Needed: 6,000 caps a year to hold a pair of angular-contact bearings down in the housing of a lifting screw. Measured about the screw's axis, the housing's top face is 72 mm across with four M5 threads on a 59 mm circle. The outer rings are 47 mm in diameter and stand 0.1 to 0.6 mm above that face. The inner rings, 33 mm across, turn with the screw, and so does a 27 mm collar that rises 6 mm above them. An off-centre load in a hard stop pulls the screw upward with 2 kN. The lift's nut comes down to 12 mm above the bearings.

The cap must press on the outer rings only and take 2 kN upward. A flat ring does both, so it is laser cut from S355 plate, then drilled and countersunk for four M5 screws.

The hole is 38 mm. It clears the turning inner rings by 2.5 mm all round and still covers the outer rings from 38 to 47. The outside is 75 mm, which leaves metal round the countersinks.

The plate is 4.76 mm thick. It touches nothing outside the rings, so it bends as a ring between its screws. On each half, cut midway between screws, two screws pull 20.9 mm from the cut and the rings push at a mean 13.5 mm. With 2 kN that is 1,000 x 7.3 = 7,300 Nmm on two sections of 18.5 x 4.76 mm, each with a modulus of 70 mm³: some 52 MPa. Each screw takes 500 N of the pull, and must be tightened to more than that or the rings would lift. The cap rests on the bearings and not on the housing, so tightening the screws clamps the pair whatever its exact width, but it also bends the cap. The usual 6 Nm for an M5 screw puts some 6 kN on each, 24 kN in all: 630 MPa, far over the 355 at which the plate yields. So the screws are tightened to 1.5 Nm only, with thread locker. That is about 1.5 kN each, 6 kN in all, and 157 MPa; even with the whole 2 kN on top it is 210.

CAD program (CadQuery, mm):

```python
"""Bearing cap."""

import cadquery as cq

CAP_PCD = 59
THICK = 4.76

CLEAR = {3: 3.4, 4: 4.5, 5: 5.5, 6: 6.6, 8: 9, 10: 11}


def countersunk(points, m):
    """Clearance holes for ISO 10642 heads."""
    return points.cskHole(CLEAR[m], 2.24 * m, 90)


part = cq.Workplane("XY").circle(75 / 2).circle(38 / 2).extrude(THICK)
cap_screws = part.faces(">Z").workplane().polarArray(CAP_PCD / 2, 45, 360, 4)

result = countersunk(cap_screws, 5)
```
